Upper shell of a child's infrared remote, 200,000 a year. Datum: x from the nose, y 0 mid-width, z up from the seam.

- Lower shell: half width 27.5 at the nose, 29.5 at x 22 and 16 at x 120, ends rounded. It has 5.2 mm sockets, 1 mm deep, at (15, ±13.5) and (108.7, 0), for 2.3 x 8 thread-forming screws from below.
- Trim panel: 1 mm thick, its top flush at z 9. Half width 12 at x 4.5, 23.5 at x 14, 16 at x 80, 8.5 at x 109. Its key holes are 0.25 mm larger all round than the keys.
- Key mat: base z 4 to 5, with pips up to z 6.2 that must be held down. Fifteen keys, outlines as on the mat's drawing, rise to z 10.8 and travel 1.2 mm at up to 2.1 N. Round the two front screws the mat has holes of 5.4 mm and the board of 5.3 mm.
- Infrared lamp: 3 mm, pointing out of the nose on the seam; its 1 mm flange ends at x 2.9.

The shell has to hold panel, mat and lamp in place without screws of their own. It is an ABS moulding with 1.8 mm walls.

The top is recessed to z 8, with 0.12 mm round the panel, so the panel lies flush. With that gap nothing grips it, so it is cemented in. The wall under it ends at z 6.2, exactly where the mat's pips reach. Closing the shells therefore keeps the mat from lifting off the board, but doesn't clamp it: the pips only touch, and moulding tolerances can leave a little play. Pips 0.2 mm taller would clamp it.

The fifteen key holes are 0.35 mm larger all round than the keys. That alone doesn't keep the keys from rubbing: the mat's 5.4 mm holes, on bosses that are 5.15 mm wide there and 27 mm apart, let the rearmost keys swing 0.7 mm to either side, and the panel leaves them only 0.25 mm. The mat's holes should be 5.0 mm, so that its soft silicone stretches over the bosses and has no play to swing in. A clearance hole of 5.2 mm wouldn't do: moulded 0.1 mm too large, it would still allow 0.4 mm.

Three bosses, 5 mm wide with 1.9 mm pilots, reach 1 mm past the seam into the lower shell's sockets and line up the halves. The front two also pass through mat and board and locate them.

Half of the lamp's 3.1 mm hole is in this shell's edge, so it needs no slide in the mould. A rib 0.1 mm behind the lamp's flange stops it from being pushed in.

The model, in CadQuery:

```python
"""Remote top."""

import math
import cadquery as cq

WALL = 1.8
DRAFT, FINE_DRAFT, CORE_DRAFT, SKIN_DRAFT = 1.0, 0.7, 0.55, 2.0  # on walls, on bosses and ribs, in bores, at the seams of the skin
GAP = 0.12  # round a piece that lies in a seat
PILOT_D = 1.9
BOSS_D = 5.0
SPIGOT = 1.0
REMOTE_PLAN = [(0, 27.5), (22, 29.5), (45, 28), (70, 24.3), (95, 20.2), (120, 16)]  # half widths
REMOTE_ENDS = (20, 20, 3.5), (15, 11, 4.5)  # length of the rounding, its fall at the sides and at the crown
REMOTE_TOP, REMOTE_CROWN = 9, 10.4
FULLNESS = 4.6
PANEL = [(4.5, 12, 14), (14, 23.5, 14), (45, 22, 60), (80, 16, 60), (109, 8.5, 8)]  # x, y, corner radius
PANEL_T = 1.0
KEYS = [
    [(10.5, -3.5), (10.5, 3.5), (19, 7.5), (19, -7.5)],
    [(21.3, -3.5), (21.3, 3.5), (25, 8), (27.9, 8), (27.9, -8), (25, -8)],
    [(30.1, -8), (30.1, 8), (33, 8), (36.7, 3.5), (36.7, -3.5), (33, -8)],
    [(39, -7.5), (39, 7.5), (47.5, 3.5), (47.5, -3.5)],
    [(50.5, -7.3), (50.5, 7.3), (57.5, 7.3), (57.5, -7.3)],
]
KEY_PAIRS = [
    [(21.5, 10.3), (25.5, 20), (32.5, 20), (36.5, 10.3)],
    [(49.8, 9.5), (47.5, 19.5), (53.5, 18.7), (57, 9.5)],
    [(60.5, 1.2), (58.8, 17.9), (65.5, 16.8), (68, 1.2)],
    [(70.7, 1.2), (69, 16), (75.8, 14.8), (78, 1.2)],
    [(80.7, 1.2), (79.3, 14), (86, 12.6), (88, 1.2)],
]
KEY_R = 2
REMOTE_SCREWS = [(15, 13.5), (15, -13.5), (108.7, 0)]
ALL_KEYS = KEYS + [[(x, s * y) for x, y in key] for key in KEY_PAIRS for s in (1, -1)]
PANEL_Z = REMOTE_TOP - PANEL_T
LED_X = 2.9  # the back of the emitter's flange


def slope(degrees):
    return math.tan(math.radians(degrees))


def both_sides(points):
    """An outline from its half on the side of +y."""
    return [*points, *((x, -y, r) for x, y, r in reversed(points))]


def outline(points, height, grow):
    """A closed wire through convex points (x, y, radius), grown all round, its corners rounded as far as the sides allow."""
    flat = [cq.Vector(x, y, height) for x, y, _ in points]
    turn = math.copysign(1, sum(a.cross(b).z for a, b in zip(flat, flat[1:] + flat[:1])))
    corners = []
    for (_, _, radius), a, p, b in zip(points, flat[-1:] + flat[:-1], flat, flat[1:] + flat[:1]):
        u, v = (p - a).normalized(), (b - p).normalized()
        half = u.getAngle(v) / 2
        tip = p + cq.Vector(u.y + v.y, -u.x - v.x, 0).normalized() * (turn * grow / math.cos(half))
        r = min(radius, 0.47 * min((p - a).Length, (b - p).Length) / math.tan(half)) + grow
        crown = tip + (v - u).normalized() * (r / math.cos(half) - r)
        corners.append((tip - u * (r * math.tan(half)), crown, tip + v * (r * math.tan(half))))
    edges = []
    for corner, after in zip(corners, corners[1:] + corners[:1]):
        edges.append(cq.Edge.makeThreePointArc(*corner))
        edges.append(cq.Edge.makeLine(corner[2], after[0]))
    return cq.Wire.assembleEdges(edges)


def slab(bottom, top):
    """All the space between two heights."""
    return cq.Workplane("XY", origin=(0, 0, bottom)).box(300, 100, top - bottom, centered=(True, True, False))


def bisect(values, x):
    """How many of the rising values are not above x."""
    return sum(v <= x for v in values)


def running(values):
    """The running sums of the values, from 0."""
    sums = [0]
    for v in values:
        sums.append(sums[-1] + v)
    return sums


def blend(rows, place):
    """The row at any place, on curves that pass through the given rows and never overshoot them."""
    rates = [[(v - u) / (b[0] - a[0]) for u, v in zip(a, b)] for a, b in zip(rows, rows[1:])]
    slopes = [rates[0], *([2 * p * q / (p + q) if p * q > 0 else 0 for p, q in zip(a, b)] for a, b in zip(rates, rates[1:])), rates[-1]]
    k = min(max(bisect([r[0] for r in rows], place) - 1, 0), len(rows) - 2)
    h = rows[k + 1][0] - rows[k][0]
    t = min(max((place - rows[k][0]) / h, 0), 1)
    return [
        (1 + 2 * t) * (1 - t) ** 2 * a + t * (1 - t) ** 2 * h * p + t * t * (3 - 2 * t) * b + t * t * (t - 1) * h * q
        for a, b, p, q in zip(rows[k], rows[k + 1], slopes[k], slopes[k + 1])
    ]


def stations(rows, ends, inset):
    """Rows (x, half width, height) for a loft: set in by inset, rounded at the ends, and closer together where the outline turns."""
    first, last = rows[0][0] + inset, rows[-1][0] - inset
    fine = []
    for k in range(241):
        place = first + (last - first) * (1 - math.cos(math.pi * k / 240)) / 2
        row, before, after = (blend(rows, place + d) for d in (0, -1, 1))
        shrink = [inset * math.hypot(1, (after[i] - before[i]) / (after[0] - before[0] or 1)) for i in (1, 2)]
        for end, gone in zip(ends, (place - first, last - place)):
            length = max(end[0] - inset, 0.6)
            if gone < length:
                fall = 1 - math.sqrt(1 - (0.99 * (1 - gone / length)) ** 2)
                shrink = [s + max(e - inset, 0.15) * fall / 0.86 for s, e in zip(shrink, end[1:])]
        fine.append((place, row[1] - shrink[0], row[2] - shrink[1]))
    steps = [max(math.hypot(b[0] - a[0], b[i] - a[i]) for i in (1, 2)) for a, b in zip(fine, fine[1:])]
    angles = [[math.atan2(b[i] - a[i], b[0] - a[0]) for i in (1, 2)] for a, b in zip(fine, fine[1:])]
    turns = [0, *(max(abs(q - p) for p, q in zip(a, b)) for a, b in zip(angles, angles[1:]))]
    places = running(steps)
    gaps = [min(6, 0.3 * s / max(t, 1e-9)) for s, t in zip(steps, turns)]
    gaps = [min(max(g, 0.4) + 0.35 * abs(p - q) for g, q in zip(gaps, places)) for p in places[:-1]]
    run = running(s / g for s, g in zip(steps, gaps))
    count, out = max(round(1.6 * run[-1]), 36), []
    for k in range(count + 1):
        here = run[-1] * k / count
        i = min(bisect(run, here), 240)
        out.append([p + (q - p) * (here - run[i - 1]) / (run[i] - run[i - 1]) for p, q in zip(fine[i - 1], fine[i])])
    return out


def remote_skin(inset):
    """The sculpted body, lofted along x. It leans in from the parting all round, for draft."""
    plan = [(x, blend(REMOTE_PLAN, x)[1], REMOTE_CROWN) for x in range(0, REMOTE_PLAN[-1][0] + 1, 4)]
    rows, lean, past, wires = stations(plan, REMOTE_ENDS, inset), slope(SKIN_DRAFT), 0.3, []
    middle, reach = (rows[0][0] + rows[-1][0]) / 2, (rows[-1][0] - rows[0][0]) / 2
    f = (8 * 2 ** (-1 / FULLNESS) - 4) / 3
    for place, half, height in rows:

        def point(y, z):
            return cq.Vector(place - lean * z * 0.6 * (place - middle) / reach, y, z)

        edges = []
        for way in (-1, 1):
            edge = way * half
            side = way * (half - min(lean * height, 0.3 * half))
            edges.append(
                cq.Edge.makeBezier([point(edge, -past), point(edge + (side - edge) * f, height * f), point(side * f, height), point(0, height)])
            )
        edges.append(cq.Edge.makeLine(point(-half, -past), point(half, -past)))
        wires.append(cq.Wire.assembleEdges(edges))
    return cq.Workplane(obj=cq.Solid.makeLoft(wires))


def remote_body(inset=0.0):
    """The top's body above the parting, with the seat of the panel."""
    start, end, grow = PANEL_Z - inset, 12, inset + GAP
    seat = (
        cq.Workplane("XY")
        .add([
            outline(both_sides(PANEL), start, grow),
            outline(both_sides(PANEL), end, grow + (end - start) * slope(DRAFT)),
        ])
        .toPending()
        .loft(ruled=True)
    )
    return remote_skin(inset).intersect(slab(0, REMOTE_TOP - inset)).cut(seat)


def pilot_bosses():
    """The bosses that the screws cut their threads in. Their tips enter the other half."""
    start, end, lead = -SPIGOT, 32, 0.3
    boss = (
        cq.Workplane(cq.Plane(origin=(0, 0, 0), xDir=(0.6, 0.8, 0), normal=(0.8, -0.6, 0)))
        .polyline([
            (PILOT_D / 2, start + lead),
            (PILOT_D / 2 + lead, start),
            (BOSS_D / 2, start),
            (BOSS_D / 2 + (end - start) * slope(FINE_DRAFT), end),
            (PILOT_D / 2 - (end - start) * slope(CORE_DRAFT), end),
        ])
        .close()
        .revolve(360, (0, 0), (0, 1))
        .val()
    )
    return cq.Workplane("XY").pushPoints(REMOTE_SCREWS).eachpoint(lambda loc: boss.moved(loc), True, True)


def emitter_rib():
    """It stands behind the emitter's flange, just clear of the leads."""
    start, end = 0.5, 32
    wider = 2 * (end - start) * slope(FINE_DRAFT)
    return (
        cq.Workplane("XY", origin=(LED_X + 0.65, 0, start))
        .rect(1.1, 6)
        .workplane(offset=end - start)
        .rect(1.1 + wider, 6 + wider)
        .loft(ruled=True)
    )


def key_holes(grow):
    start = PANEL_Z - WALL - 0.1
    return (
        cq.Workplane("XY")
        .add([outline([(x, y, KEY_R) for x, y in key], start, grow) for key in ALL_KEYS])
        .toPending()
        .extrude(REMOTE_TOP + 1 - start)
    )


def emitter_hole():
    return cq.Workplane(cq.Plane(origin=(-1, 0, 0), xDir=(0, 0, -1), normal=(1, 0, 0))).circle(3.1 / 2).extrude(LED_X)


def make_remote_top():
    bosses = pilot_bosses()
    room = remote_body(WALL).cut(bosses).cut(emitter_rib())
    return (
        remote_body()
        .cut(room)
        .union(bosses.intersect(slab(-5, 0)))
        .cut(key_holes(0.35))
        .cut(emitter_hole())
    )


result = make_remote_top()
```
